A laser rangefinder hangs beside the camera tray of a mapping drone. This is the shelf that joins it to the tray.

Datum: centre of the four posts that carry the rangefinder, z = 0 at the tray's underside, in mm. The tray covers everything beyond x = -53.5 and takes M3 bolts from below at (-64, -23) and (-64, 16). The posts stand at (±45.5, ±31), have M3 threads in their tops, and those tops lie at z = -9.

A data logger, 45 x 22, is stuck on top with its centre at (-8, 5). Two leads go from its +x end down to the rangefinder, and loose leads need tying at two edges. About 0.12 kg hangs on the shelf; landings reach 3 g. One for each aircraft, 60 a year.

It is a lightly loaded shelf made 60 times a year, so I print it in PETG, lying on its top face with the bosses upward. No supports are needed.

The plate is 108 x 78 mm and 5 mm thick, with its top level with the tray's underside. The posts end 9 mm down, so four 8 mm bosses bridge the last 4 mm; a full 9 mm plate would be nearly twice as heavy.

On the tray side a tongue 56 mm wide reaches under the tray to the two bolts and 9 mm past them. With its own weight the group is about 0.18 kg, or 5.3 N at 3 g. At 64 mm from the bolts that is about 340 N mm, which bends the drilled tongue to less than 2 MPa.

An 18 x 9 mm slot beside the logger lets the supply lead down to the rangefinder; the data lead goes round the outer edge. Two small slots near the edges take cable ties. All screw holes are 3.4 mm, since printed holes come out tight.

The part in build123d (millimetres):

```python
"""Upper tier."""

from build123d import *

PRINT_CLEAR = 3.4
RANGER_BOLTS = [(88, -26), (88, 13)]
RANGER_AT = (152, -3)
TIER_SIZE = (108, 78)
TIER_T = 5
TIER_BOSS = 4
POST_PITCH = (91, 62)
TIER_TIES = [(-14, -33, 0), (48, -21, 90)]
DOWN = (Align.CENTER, Align.CENTER, Align.MAX)
CUT = Mode.SUBTRACT

bolts = [(x - RANGER_AT[0], y - RANGER_AT[1]) for x, y in RANGER_BOLTS]
with BuildPart() as tier:
    with BuildSketch():
        RectangleRounded(*TIER_SIZE, 1.5)
        with Locations((bolts[0][0] + 6, (bolts[0][1] + bolts[1][1]) / 2)):
            RectangleRounded(30, 56, 6.5)  # tongue under the tray
        with Locations((3, -TIER_SIZE[1] / 2)):
            RectangleRounded(22, 11, 1)
        with Locations((34, 5)):
            SlotOverall(18, 9, mode=CUT)  # the rangefinder's lead
        for x, y, angle in TIER_TIES:
            with Locations((x, y)):
                Rectangle(4, 2.4, rotation=angle, mode=CUT)  # cable tie
        with Locations((-36, -35), (36, -35)):
            Circle(1.2, mode=CUT)  # spare holes
    extrude(amount=-TIER_T)
    with GridLocations(*POST_PITCH, 2, 2):
        Cylinder(4, TIER_T + TIER_BOSS, align=DOWN)
        Hole(PRINT_CLEAR / 2)
    with Locations(*bolts):
        Hole(PRINT_CLEAR / 2)

result = tier.part
```
